Frame of a small servo. Datum: lower rim, case centre, x toward the lead; mm.

- Passes a 41 x 20.5 opening. Height 21, clamped between two covers by 2 mm screws at (±18, ±7.6). The upper cover is 38.3 x 17.7 inside. The lower cover's lips, 0.6 thick, rise to 0.8: 28 long at y ±9.05, and 8.4 long at x -19.35.
- Below: motor 17 across, axis x -10.2, face at 18.2, front boss 6 x 1.5; its 3.25 pinion ends at 21.9. Sensor 11 square, 4.5 deep, axis x 10.2, face at 16.3, with a 6 x 2 collar and a 4 mm shaft rising through.
- Above: 1.5 mm pins start at 18.8 (x -1.2) and 23.0 (x -10.2), up to 18 N on each foot. A 15.8 wheel on the first pin, from 20.3 to 21.4, with a recess 3.6 across and 0.3 deep underneath, meshes with the motor pinion. The gear on the second starts at 21.9 and leaves a hollow 6.2 across, up to 25.6.
- Output gear's 6.18 bore: x 10.2, from 22.8 to 25.2, 60 N.

A board's top lies at 0.2. -20 to 60 °C; 500,000 a year.

One piece places the foot of every gear shaft, so motor, pins and output boss all belong to a single ABS injection moulding with 1.1 mm walls and a 1.2 mm deck.

The second pin stands right over the motor pinion. A hood 5.6 mm across bridges the pinion and grips the pin for 2.6 mm; its side is open where the wheel reaches in. The first pin is pressed 1.8 mm into the deck.

The motor's boss is pressed into a 5.97 mm bore, and four crush ribs steady the can with up to 0.04 mm of bite each. Four ribs pinch the sensor and two hooks hold it up. Windows through the deck above the hooks let the tool form them without slides.

The output gear runs on a 6.1 mm boss: 60 N over about 6.1 x 1.8 mm is 5.5 MPa. Lips 0.8 mm high locate the upper cover, with a gap beside the wheel.

CAD program (FreeCAD, mm):

```python
"""Middle case."""

import math
import FreeCAD as App
import Part
from FreeCAD import Vector

DRAFT = 0.5
CASE_L, CASE_W, CASE_R = 40.4, 19.8, 1.0
BOTTOM_H, MIDDLE_H = 6.2, 21.0
ROOT_R = 0.35  # inside corners  #
SCREW_X, SCREW_Y = 18.0, 7.6
CORNERS = [(sx * SCREW_X, sy * SCREW_Y) for sx in (1, -1) for sy in (1, -1)]
COLUMN_R = 2.05
SCREW_HOLE = 2.4
LIP_H, LIP_PLAY = 0.8, 0.1
STAGES = [(0.25, 10, 62), (0.3, 10, 50), (0.4, 10, 35), (0.4, 16, 41)]  # module, pinion, wheel
CENTRES = [module * (pinion + wheel) / 2 for module, pinion, wheel in STAGES]
OUTPUT_X = 10.2
MIDDLE_X = OUTPUT_X - CENTRES[3]
MOTOR_X = MIDDLE_X - CENTRES[0]
DECK_Z = 26.2
GEAR1_Z = 26.5
GEAR1_PILOT_D, GEAR1_PILOT_H = 3.6, 0.3  # a recess that centres it on the deck's boss until its pin is in  #
GEAR2_Z = 28.1
GEAR2_HOLLOW_H = 3.7
MIDDLE_PIN_Z = 25.0
FAR_PIN_Z = 29.2
PIN_PRESS_D = 1.48
PIN_BOSS_D, PIN_MOUTH = 3.2, 0.15
OUTPUT_Z = 29.0
SEAT_DEPTH = 2.4
TOP_WALL = 1.05
MIDDLE_L, MIDDLE_W = 40.6, 20.0  # 0.1 proud at the lower seam, for the draft  #
MIDDLE_WALL, DECK_T, TOP_LIP_T = 1.1, 1.2, 0.9
DECK_H = DECK_Z - BOTTOM_H
LONG_LIP_X, END_LIP_Y, LIP_GAP = 15.2, 4.8, 6.0
PRY_W, PRY_H, PRY_DEPTH = 11.0, 0.3, 0.6  # the slot in the lower seam at the motor end
HOOD_D, HOOD_BORE, HOOD_FOOT_D, HOOD_FOOT_H, HOOD_CEILING, HOOD_MOUTH = 5.6, 3.8, 8.2, 1.5, 2.3, 0.55
OUTPUT_SEAT_D = 6.1
SEAT_RING_D, SEAT_RIB_T = 8.2, 1.0
POCKET_DEPTH, POCKET_T, POCKET_X = 9.0, 1.0, 5.0
CAN_RIB_D, CAN_RIB_DEPTH, CAN_GRIP = 1.0, 7.0, 0.05  # four crush ribs round the motor's can  #
HOOK_W, HOOK_T, HOOK_BARB, HOOK_NOSE, HOOK_RAMP, SHUT_OFF = 3.0, 0.9, 0.5, 1.7, 30, 3.5
GUIDE_T, GUIDE_X, GUIDE_DEPTH, GUIDE_GRIP = 1.0, 3.0, 5.5, 0.06  # four ribs whose round noses pinch the potentiometer  #
LEDGE_T, LEDGE_Y = 0.95, 7.6  # two of them run on down the wall and seat the board  #
BOTTOM_WALL = 1.15
BOTTOM_LIP_T = 0.6
BOTTOM_LIP_X, BOTTOM_LIP_Y = 14.0, 4.2
POST_X = OUTPUT_X + GUIDE_X
BOARD_Z = 5.4
BOARD_T = 1.0
MOTOR_D = 17.0
MOTOR_L = 18.0
MOTOR_BOSS_D = 6.0
MOTOR_BOSS_BORE = MOTOR_BOSS_D - 0.03  # the boss is pressed in until the face meets its seat  #
MOTOR_Z = BOARD_Z + BOARD_T + MOTOR_L
POT_Z = 22.5
POT_W = 11.0
POT_H = 4.5
POT_COLLAR_D = 6.0
POT_SHAFT_D = 4.0
POT_PLAY = 0.1


def slope(degrees):
    return math.tan(math.radians(degrees))


def polar(radius, radians):
    return radius * math.cos(radians), radius * math.sin(radians)


def peg(d, z0, z1, at=((0, 0),), draft=DRAFT):
    """Round bosses or holes, d across at z0 and narrowing toward z1."""
    height = abs(z1 - z0)
    radii = [d / 2, d / 2 - height * slope(draft)][::1 if z1 > z0 else -1]
    pegs = []
    for x, y in at:
        base = Vector(x, y, min(z0, z1))
        if draft:
            pegs.append(Part.makeCone(radii[0], radii[1], height, base))
        else:
            pegs.append(Part.makeCylinder(d / 2, height, base))
    return Part.makeCompound(pegs)


def ring(outline, inset, z):
    """The wire of a square-cornered outline of (x, y, corner radius), counterclockwise, moved inward by inset."""
    corners = []
    for i, (x, y, r) in enumerate(outline):
        x0, y0, _ = outline[i - 1]
        x1, y1, _ = outline[(i + 1) % len(outline)]
        before = Vector(x - x0, y - y0, 0).normalize()
        after = Vector(x1 - x, y1 - y, 0).normalize()
        turn = 1 if before.cross(after).z > 0 else -1
        inward = after - before
        p = Vector(x, y, z) + inward * (turn * inset)
        if r:
            r -= turn * inset
        corners.append((p - before * r, p + inward * (r * (1 - math.sqrt(0.5))), p + after * r, r))
    edges = []
    last = corners[-1][2]
    for start, middle, end, r in corners:
        edges.append(Part.LineSegment(last, start).toShape())
        if r:
            edges.append(Part.Arc(start, middle, end).toShape())
        last = end
    return Part.Wire(edges)


def draw(outlines, z0, z1, draft=DRAFT):
    """Extrudes outlines from z0, narrowing toward z1."""
    inset = abs(z1 - z0) * slope(draft)
    return Part.makeCompound([Part.makeLoft([ring(o, 0, z0), ring(o, inset, z1)], True, True) for o in outlines])


def oblong(length, width, radius=0, at=((0, 0),)):
    return [[(x + sx * length / 2, y + sy * width / 2, radius) for sx, sy in ((1, 1), (-1, 1), (-1, -1), (1, -1))]
            for x, y in at]


def between_columns(length, width, column_r=COLUMN_R, radius=0.6):
    """A rectangle whose corners give way to the four case screws."""
    x, y = SCREW_X - column_r, SCREW_Y - column_r
    quarter = [(length / 2, y, radius), (x, y, column_r), (x, width / 2, radius)]
    return [quarter
            + [(-a, b, r) for a, b, r in quarter[::-1]]
            + [(-a, -b, r) for a, b, r in quarter]
            + [(a, -b, r) for a, b, r in quarter[::-1]]]


def prism(points, along):
    return Part.Face(Part.makePolygon(points + points[:1])).extrude(along)


def mouth(d, z, into, at=((0, 0),), size=0.3):
    """The lead-in chamfer of a hole that opens at z and runs up (into = 1) or down (-1)."""
    return peg(d + 2 * size, z, z + into * (size + 0.05), at, draft=45)


def middle_case_room():
    """The hollow under the deck, less the motor's pocket with its ribs, the seats, the guides and the board's ledges."""
    under = DECK_H - DECK_T
    motor, pot = [(MOTOR_X, 0)], [(OUTPUT_X, 0)]
    pocket = peg(MOTOR_D + 0.2 + 2 * POCKET_T + 0.3, under, under - POCKET_DEPTH, motor)
    pocket = pocket.common(draw(oblong(MOTOR_D, 2 * MOTOR_D, 0, [(MOTOR_X + POCKET_X + MOTOR_D / 2, 0)]), under, under - POCKET_DEPTH))
    pocket = pocket.fuse(draw(oblong(POCKET_T + 0.15, MIDDLE_W, 0, [(MOTOR_X + POCKET_X + POCKET_T / 2 - 0.2, 0)]), under, under - POCKET_DEPTH))
    pocket = pocket.cut(peg(MOTOR_D + 0.2, under, under - POCKET_DEPTH, motor, draft=-DRAFT))

    room = draw(between_columns(MIDDLE_L - 2 * MIDDLE_WALL, MIDDLE_W - 2 * MIDDLE_WALL), 0, under).Solids[0]
    room = room.makeFillet(ROOT_R, [e for e in room.Edges if e.BoundBox.ZMin > under - 0.01])
    room = room.cut(pocket)
    room = room.cut(peg(SEAT_RING_D + 0.2, under, MOTOR_Z - BOTTOM_H, motor, draft=5))
    room = room.cut(peg(PIN_BOSS_D + 0.2, under, MOTOR_Z - BOTTOM_H, [(MIDDLE_X, 0)], draft=5))
    room = room.cut(peg(SEAT_RING_D, under, POT_Z - BOTTOM_H, pot, draft=1))
    ribs = [(MOTOR_X + x, y) for x, y in (polar((MOTOR_D + CAN_RIB_D) / 2 - CAN_GRIP, k * math.pi / 2) for k in range(4))]
    room = room.cut(peg(CAN_RIB_D, under, under - CAN_RIB_DEPTH, ribs))
    guides = [(OUTPUT_X + sx * GUIDE_X, sy * (POT_W / 2 - GUIDE_GRIP + 2)) for sx in (1, -1) for sy in (1, -1)]
    room = room.cut(draw(oblong(GUIDE_T, 4, 0.4, guides), under, under - GUIDE_DEPTH))
    ledges = [(POST_X, sy * (LEDGE_Y + 1)) for sy in (1, -1)]
    return room.cut(draw(oblong(LEDGE_T, 2, 0.3, ledges), under - GUIDE_DEPTH, BOARD_Z + BOARD_T - BOTTOM_H))


def hook_wedge(profile):
    """The two hooks, or their windows: a profile (x from the output axis, z), widening upward by the shut-off angle."""
    barb = POT_Z - POT_H - POT_PLAY - BOTTOM_H
    low, high = min(z for _, z in profile), max(z for _, z in profile)
    half = [HOOK_W / 2 + (z - barb) * slope(SHUT_OFF) for z in (low, high)]
    wedge = prism([Vector(-CASE_L, y, z) for y, z in ((-half[0], low), (half[0], low), (half[1], high), (-half[1], high))],
                  Vector(2 * CASE_L, 0, 0))
    hooks = []
    for side in (1, -1):
        hook = prism([Vector(OUTPUT_X + side * x, -HOOK_W, z) for x, z in profile], Vector(0, 2 * HOOK_W, 0))
        hooks.extend(hook.common(wedge).Solids)
    return Part.makeCompound(hooks)


def hook_windows():
    """The room above each barb, open through the deck."""
    barb, face = POT_Z - POT_H - POT_PLAY - BOTTOM_H, POT_W / 2 + POT_PLAY
    tip, rise, drop = face - HOOK_BARB, DECK_H - barb, HOOK_BARB * slope(HOOK_RAMP)
    return hook_wedge([(tip, barb - drop), (face, barb), (face + rise * slope(DRAFT + 0.2), DECK_H), (tip - (rise + drop) * slope(SHUT_OFF), DECK_H)])


def hood_mouth():
    """Where gear 1 reaches under the far pin to the motor pinion."""
    return Part.makeBox(HOOD_FOOT_D, HOOD_FOOT_D + 1, HOOD_CEILING, Vector(MOTOR_X + HOOD_MOUTH, -(HOOD_FOOT_D + 1) / 2, DECK_H))


def pry_slot():
    return draw(oblong(2 * PRY_DEPTH + 0.1, PRY_W, 0, [(-MIDDLE_L / 2, 0)]), 0, PRY_H, draft=5)


def bottom_lips(play):
    """The lips of the bottom cover, or with play their rebates in the middle case."""
    thick = BOTTOM_LIP_T + 2 * play
    x, y = CASE_L / 2 - BOTTOM_WALL + BOTTOM_LIP_T / 2, CASE_W / 2 - BOTTOM_WALL + BOTTOM_LIP_T / 2
    return [oblong(2 * (BOTTOM_LIP_X + play), thick, 0, [(0, y), (0, -y)]), oblong(thick, 2 * (BOTTOM_LIP_Y + play), 0, [(-x, 0)])]


under = DECK_H - DECK_T
motor, middle, output = [(MOTOR_X, 0)], [(MIDDLE_X, 0)], [(OUTPUT_X, 0)]
lip_x, lip_y = CASE_L / 2 - TOP_WALL - LIP_PLAY - TOP_LIP_T / 2, CASE_W / 2 - TOP_WALL - LIP_PLAY - TOP_LIP_T / 2
hood_top = GEAR2_Z + GEAR2_HOLLOW_H - BOTTOM_H
barb, face = POT_Z - POT_H - POT_PLAY - BOTTOM_H, POT_W / 2 + POT_PLAY

case = draw(oblong(MIDDLE_L, MIDDLE_W, CASE_R + 0.1), 0, MIDDLE_H).Solids[0]
case = case.cut(middle_case_room())
for rebate in bottom_lips(LIP_PLAY):
    case = case.cut(draw(rebate, 0, LIP_H + 0.1, draft=2))
case = case.cut(pry_slot())

# sunk deck, and the lip that sets the top cover, open beside gear 1
case = case.cut(draw(between_columns(2 * lip_x - TOP_LIP_T, 2 * lip_y - TOP_LIP_T, radius=0), MIDDLE_H, DECK_H, draft=2))
case = case.cut(draw(oblong(LIP_GAP, 2 * lip_y + 0.5, 0, middle), MIDDLE_H, DECK_H, draft=2))
for x0, x1 in ((-LONG_LIP_X, MIDDLE_X - LIP_GAP / 2), (MIDDLE_X + LIP_GAP / 2, LONG_LIP_X)):
    case = case.fuse(draw(oblong(x1 - x0, TOP_LIP_T, 0, [((x0 + x1) / 2, lip_y), ((x0 + x1) / 2, -lip_y)]), MIDDLE_H, MIDDLE_H + LIP_H, draft=4))
case = case.fuse(draw(oblong(TOP_LIP_T, 2 * END_LIP_Y, 0, [(lip_x, 0), (-lip_x, 0)]), MIDDLE_H, MIDDLE_H + LIP_H, draft=4))

# hood over the motor pinion, which carries the far pin  #
case = case.fuse(peg(HOOD_FOOT_D, DECK_H, DECK_H + HOOD_FOOT_H, motor, draft=2))
case = case.fuse(peg(HOOD_D, DECK_H + HOOD_FOOT_H, hood_top - 0.3, motor, draft=1))
case = case.fuse(peg(PIN_BOSS_D, hood_top - 0.3, hood_top, motor, draft=10))
case = case.cut(hood_mouth())
case = case.cut(peg(MOTOR_BOSS_BORE, MOTOR_Z - BOTTOM_H, DECK_H, motor, draft=0))
case = case.cut(mouth(MOTOR_BOSS_BORE, MOTOR_Z - BOTTOM_H, 1, motor))
case = case.cut(peg(HOOD_BORE, DECK_H, DECK_H + HOOD_CEILING, motor, draft=1))
case = case.cut(peg(PIN_PRESS_D, hood_top, FAR_PIN_Z - BOTTOM_H, motor, draft=0))
case = case.cut(mouth(PIN_PRESS_D, hood_top, -1, motor, size=PIN_MOUTH))

# seat of gear 1 and the middle pin  #
pilot_top = GEAR1_Z + GEAR1_PILOT_H - BOTTOM_H
case = case.fuse(peg(GEAR1_PILOT_D, DECK_H, pilot_top, middle, draft=20))
case = case.cut(peg(PIN_PRESS_D, pilot_top, MIDDLE_PIN_Z - BOTTOM_H, middle, draft=0))
case = case.cut(mouth(PIN_PRESS_D, pilot_top, -1, middle, size=PIN_MOUTH))

# hollow boss on which the output gear runs, and the potentiometer's seat under it
seat_top = OUTPUT_Z + SEAT_DEPTH - BOTTOM_H
case = case.fuse(draw(oblong(SEAT_RIB_T, 2 * lip_y, 0, output), DECK_H, MIDDLE_H - 0.1, draft=2))
case = case.fuse(peg(OUTPUT_SEAT_D + 0.3, DECK_H, OUTPUT_Z - 0.3 - BOTTOM_H, output, draft=1))
case = case.fuse(peg(OUTPUT_SEAT_D, DECK_H, seat_top - 0.3, output, draft=0))
case = case.fuse(peg(OUTPUT_SEAT_D, seat_top - 0.3, seat_top, output, draft=30))
case = case.cut(peg(POT_COLLAR_D + POT_PLAY, POT_Z - BOTTOM_H, under, output, draft=0))
case = case.cut(mouth(POT_COLLAR_D + POT_PLAY, POT_Z - BOTTOM_H, 1, output))
case = case.cut(peg(POT_SHAFT_D + 0.3, under, seat_top, output))

# two hooks under the potentiometer
crest = barb - HOOK_BARB * slope(HOOK_RAMP)
case = case.fuse(hook_wedge([(face - HOOK_BARB, crest), (face - HOOK_BARB, crest - 0.3), (face + 0.2, barb - HOOK_NOSE), (face + HOOK_T, barb - HOOK_NOSE),
                             (face + HOOK_T + 0.2, under), (face, under), (face, barb)]))
case = case.cut(hook_windows())
for end in (0, MIDDLE_H):
    case = case.cut(peg(SCREW_HOLE, end, MIDDLE_H / 2, CORNERS))

result = case.removeSplitter()
Part.show(result)
```
